Three panel sockets need a mount on the side of a machine base. Heights are from the bed, distances out from the base's side face.
- The side face has two M4 threads, one above the other, 11 and 23 mm high.
- The sockets point along the base. Each goes in from behind: M16 × 1.5 shank 8 mm long, hexagon 18 mm across flats behind the panel, lock nut 19 mm across flats and 2.8 mm thick in front.
- A moving cable carrier passes overhead. Keep below 65 mm, and within 60 mm of the side face.
- The metal shells of the three sockets must be joined electrically.
- Allow for a 100 N tug on a plug.
- Dry indoor use; 300 a year.

One leg against the base and one standing out from it make an angle, so this is a length of stock aluminium angle, 60 × 30 mm with 3 mm walls, its legs sawn down to 55 and 25 mm, and drilled in a jig. It stays bare, because anodising would insulate the socket shells from each other.

The lock nuts measure 22 mm over their corners. The holes form a triangle with sides of about 25 mm: two at 14 mm height, 16 and 41 mm out, and one between them at 35.5 mm. That fits a panel 55 mm wide and 47 mm high, which stands 1 mm off the bed. The holes are 16.2 mm for the M16 shanks.

A 100 N tug on the outermost plug acts 38 mm from the foot: 3,800 Nmm / (47 × 3²/6 mm³) = 54 MPa, which 6063-T6 bears. The foot's screws lie behind the sockets, so the bracket is fitted first.

CAD program (build123d, mm):

```python
"""Connector bracket. A bare angle for the three sockets, with its heel on the z axis and the bed on z = 0."""

from build123d import *

CLEARANCE = {3: 3.4, 4: 4.5, 5: 5.5, 6: 6.6}
LEAD_IN = 0.3  # chamfer on the socket holes, on the side where the sockets go in
ANGLE_WALL = 3
TRAY_WIDTH = 55
PANEL_Z = 1
PANEL_HEIGHT = 47
PANEL_FOOT = 25
PANEL_SCREWS = [(16, z) for z in (11, 23)]
SOCKETS = [(28.5, 35.5), (41, 14), (16, 14)]  # motor, Hall and encoder: from the base's side, and above the bed
SOCKET_HOLE = 16.2
DOWN = (Align.CENTER, Align.CENTER, Align.MAX)


def facing(way, points):
    """Places for holes or screws on a face that looks that way."""
    return [Plane(origin=point, z_dir=way).location for point in points]


def hole(d, depth, lead_in=0):
    Cylinder(d / 2, depth, align=DOWN, mode=Mode.SUBTRACT)
    if lead_in:
        Cone(d / 2, d / 2 + lead_in, lead_in, align=DOWN, mode=Mode.SUBTRACT)


with BuildPart() as bracket:
    with BuildSketch(Plane.XY.offset(PANEL_Z)):
        Rectangle(PANEL_FOOT, ANGLE_WALL, align=Align.MIN)
        Rectangle(ANGLE_WALL, TRAY_WIDTH, align=Align.MIN)
    extrude(amount=PANEL_HEIGHT)
    with Locations(facing((1, 0, 0), [(ANGLE_WALL, y, z) for y, z in SOCKETS])):
        hole(SOCKET_HOLE, ANGLE_WALL, LEAD_IN)
    with Locations(facing((0, 1, 0), [(x, ANGLE_WALL, z) for x, z in PANEL_SCREWS])):
        hole(CLEARANCE[4], ANGLE_WALL)

result = bracket.part
```
